- End cap of a spring balancer: it backs up three nested springs and guides the rod that compresses them.
- Datum: the barrel's end face. The barrel is Ø280 outside, with a Ø246 counterbore 6 mm deep and twelve M8 on Ø260.
- Springs (outside x wire): Ø230 x 26, Ø166 x 18 and Ø118 x 13. Their ends sit 41, 25 and 11 mm in front of the datum. Together they push outward with up to 34 kN.
- Rod: Ø40, 188 mm stroke. It runs in two bushes, 40 x 44 x 40, behind a 40 x 48 x 4 wiper.
- The rod's eye, with a neck 46 mm square, comes to 57 mm in front of the datum. With the balancer off the robot it rests on the cap with 13 kN.
- Air must get in and out. Dusty shop.
- 400 a year.

The springs set the inside. Each has a step of its own, Ø175, Ø128 and Ø90, which fits inside its coil with 1 to 1.5 mm of room and keeps neighbours 6 mm apart.

Bushes close together would let the rod tilt, so a tapering nose runs 65 mm into the barrel, inside the smallest spring. The bushes' outer ends then stand 116 mm apart in one Ø44 bore.

Such a stepped, thick-and-thin shape is cheapest sand-cast, here in ductile iron, with both faces turned and the seats milled. The floor under the outer spring is 14 mm thick. Twelve screws share 34 kN, or 2.8 kN each. A 5 mm spigot centres the cap, and a Ø5 hole below the rod lets the barrel breathe. Left open, that hole would draw in 0.24 litres of dusty air at each full stroke of the rod, onto the springs and the inner bush, which has no wiper. So its mouth in the front face is tapped G1/8, 10 mm deep, for a sintered-bronze breather filter. The front face, 55 mm out, leaves the eye 2 mm. The filter stands out further, but beside the eye's neck: 41 mm below the rod's axis and at most 16 mm across, it keeps 33 mm from the axis, and the neck's corners reach 32.5 mm. The heavy hub may shrink, so the first casting is cut open.

The part in FreeCAD (millimetres):

```python
"""Barrel cap, along X. The origin is on the barrel's trunnions: the datum, the barrel's end face, lies at x = -270, and the barrel runs from it toward +X."""

import FreeCAD as App
import Part
from FreeCAD import Vector
import math

X = Vector(1, 0, 0)
STOCK = 3
CLEARANCE = {8: 9}
COUNTERBORE = {8: 15}
POINT = 0.3  # height of a 118 degree drill point, in diameters


def circle_of(centre, d, count):
    """Points on a circle about an axis: so many evenly."""
    angles = [math.radians(360 / count * (k + 0.5)) for k in range(count)]
    return [centre + Vector(0, d / 2 * math.cos(a), d / 2 * math.sin(a)) for a in angles]


def bore(point, d, start, end):
    """A cylinder along X, from start to end as measured from the point."""
    return Part.makeCylinder(d / 2, end - start, point + X * start, X)


BUSH_BORE = 40
BUSH_OUTER = 44
WIPER = (BUSH_BORE, 48, 4)
BARREL_BAND = (280, 32)
BARREL_BORE = 240
BARREL_X = (-270, 235)
CAP_FRONT, CAP_FLOOR, CAP_SPIGOT, CAP_PLAY, CAP_GUIDE = -325, -311, 5, 0.24, (72, -205)
CAP_SCREWS = circle_of(Vector(BARREL_X[0], 0, 0), 260, 12)
SPRING_POCKET = 238
CAP_VENT = (5, 41)
BREATHER_THREAD, BREATHER_PITCH, BREATHER_DRILL, BREATHER_DEPTH = 9.728, 0.907, 8.8, 10  # G1/8, for the filter in the vent's mouth
SPRINGS = {"Outer": (175, 16), "Middle": (128, 14), "Inner": (90, 12)}  # pilot, step: diameter and height of the step that centres each end
SPRING_STEPS = sum(step for pilot, step in SPRINGS.values())

# The rim tapers by 1 over the height of the casting
front, joint, rim = CAP_FRONT - STOCK, BARREL_X[0], BARREL_BAND[0] / 2
taper = 1 / (joint + STOCK - front)
spigot = (BARREL_BORE + 6 - CAP_PLAY) / 2

# Section of (radius, station)
section = [
    (BUSH_OUTER / 2, CAP_FRONT + WIPER[2]),
    (WIPER[1] / 2, CAP_FRONT + WIPER[2]),
    (WIPER[1] / 2, CAP_FRONT),
    (rim - taper * (CAP_FRONT - front), CAP_FRONT),
    (rim - taper * (joint - front), joint),
    (spigot, joint),
    (spigot, joint + CAP_SPIGOT),
    (SPRING_POCKET / 2, joint + CAP_SPIGOT),
    (SPRING_POCKET / 2, CAP_FLOOR),
]
station = CAP_FLOOR
for pilot, step in SPRINGS.values():
    section += [(pilot / 2, station), (pilot / 2, station + step)]
    station += step
section += [
    (CAP_GUIDE[0] / 2, CAP_FLOOR + SPRING_STEPS),
    (CAP_GUIDE[0] / 2 - 3, CAP_GUIDE[1]),
    (BUSH_OUTER / 2, CAP_GUIDE[1]),
]
points = [Vector(x, r, 0) for r, x in section]
cap = Part.Face(Part.makePolygon(points + points[:1])).revolve(Vector(0, 0, 0), X, 360)

# Root of the guide
root = [e for e in cap.Edges
        if isinstance(e.Curve, Part.Circle)
        and abs(e.Curve.Radius - CAP_GUIDE[0] / 2) < 1e-4
        and abs(e.Curve.Center.x - (CAP_FLOOR + SPRING_STEPS)) < 1e-4]
cap = cap.makeFillet(2, root)

holes = []

# Screws, from the face that the head bears on
for p in CAP_SCREWS:
    seat = p + X * (CAP_FRONT - BARREL_X[0] + 10)
    holes.append(bore(seat, COUNTERBORE[8], -10 - STOCK, 0))
    holes.append(bore(seat, CLEARANCE[8], -STOCK, BARREL_X[0] - CAP_FRONT - 10 + STOCK + 1))

# Vent
vent = Vector(CAP_FRONT, 0, -CAP_VENT[1])
holes.append(bore(vent, CAP_VENT[0], -STOCK, CAP_FLOOR - CAP_FRONT + SPRING_STEPS + 2))

# Breather filter
drill_depth = BREATHER_DEPTH + 2.5 * BREATHER_PITCH
holes.append(bore(vent, BREATHER_THREAD, -STOCK, BREATHER_DEPTH))
holes.append(bore(vent, BREATHER_DRILL, -STOCK, drill_depth))
holes.append(Part.makeCone(BREATHER_DRILL / 2, 0, POINT * BREATHER_DRILL, vent + X * drill_depth, X))

for hole in holes:
    cap = cap.cut(hole)

result = cap.removeSplitter()
Part.show(result)
```
